Inside a telescopic link of a gripper finger, this piece sits on the end of a rod and lets a spring hold the link shut. The tube is bored 8.25 mm; measured from its flat floor, a nut closes it at 30.5 mm, with a 5 mm hole in which the 5 mm rod slides. The rod ends in a shoulder and a male M4 end 6 mm long, undercut beside the shoulder. The spring, 8 mm outside and of 1 mm wire, bears on the nut; it must push with 35 N at a length of 27.5 mm when the link is shut, and its coils close at 17 mm. The link must lengthen by 7 mm and then stop firmly; 1,200 are needed a year, running greased and enclosed.

Three jobs fall to one piece: seat the spring, guide it, and end the travel. I turn it from C360 brass, which cuts quickly and slides well in an aluminium or steel tube.

The head is 3 mm thick, so the spring has 30.5 − 3 = 27.5 mm when the head rests on the floor. Its diameter of 8.1 mm leaves 0.15 mm in the bore.

Above the head a sleeve of 5.8 mm runs inside the spring, whose inner diameter is 6 mm, and keeps it from buckling. The whole piece is 23.5 mm long, so the sleeve meets the nut after exactly 7 mm. The spring is then 20.5 mm long, 3.5 mm short of closing its coils, and never acts as the stop.

The rod screws into the sleeve's end: M4, 7.5 mm deep, which takes the whole 6 mm end and lets the rod's shoulder seat.

The model, in build123d:

```python
"""Piston. Its head's underside, which rests on the tube's floor, is at z = 0, and the rod's end is up.

TUBE_TO, TUBE_FLOOR, SPRING_TO and ROD_SHOULDER are measured from the centre of the tube's eye, 8.5 mm below that floor.
"""

from build123d import *

LEAD_IN = 0.3
TUBE_TO = 44.5
TUBE_BORE = 8.25
TUBE_FLOOR = 8.5
GLAND_L = 5.5
PISTON_T = 3
PISTON_SLEEVE_D = 5.8
PISTON_TAP = (7.5, 9.5)
CURL = 7
SPRING_TO = TUBE_TO - GLAND_L
ROD_SHOULDER = SPRING_TO - CURL
DOWN = (Align.CENTER, Align.CENTER, Align.MAX)


def turned(*outline):
    """A round piece about z from its outline: (diameter, z), or (diameter, z, chamfer)."""
    with BuildPart() as piece:
        with BuildSketch(Plane.XZ) as section:
            Polygon(*((p[0] / 2, p[1]) for p in outline), align=None)
            for d, z, size in (p for p in outline if len(p) == 3):
                chamfer(section.vertices().sort_by_distance((d / 2, z, 0))[0], size)
        revolve(axis=Axis.Z)
    return piece.part


def tapped(d, depth, drilled):
    """A blind tapped hole, down from z = 0, with the drilled length under the thread."""
    with BuildPart(mode=Mode.PRIVATE) as room:
        Cylinder(d / 2, depth, align=DOWN)
        Cylinder((d - {2.5: 0.45, 3: 0.5, 4: 0.7}[d]) / 2, drilled, align=DOWN)
    return room.part


length = ROD_SHOULDER - TUBE_FLOOR
with BuildPart() as piston:  # its sleeve guides the spring and ends the link's travel, CURL
    add(turned((0, 0), (TUBE_BORE - 0.15, 0, LEAD_IN), (TUBE_BORE - 0.15, PISTON_T), (PISTON_SLEEVE_D, PISTON_T), (PISTON_SLEEVE_D, length), (0, length)))
    with Locations((0, 0, length)):
        add(tapped(4, *PISTON_TAP), mode=Mode.SUBTRACT)

result = piston.part
```
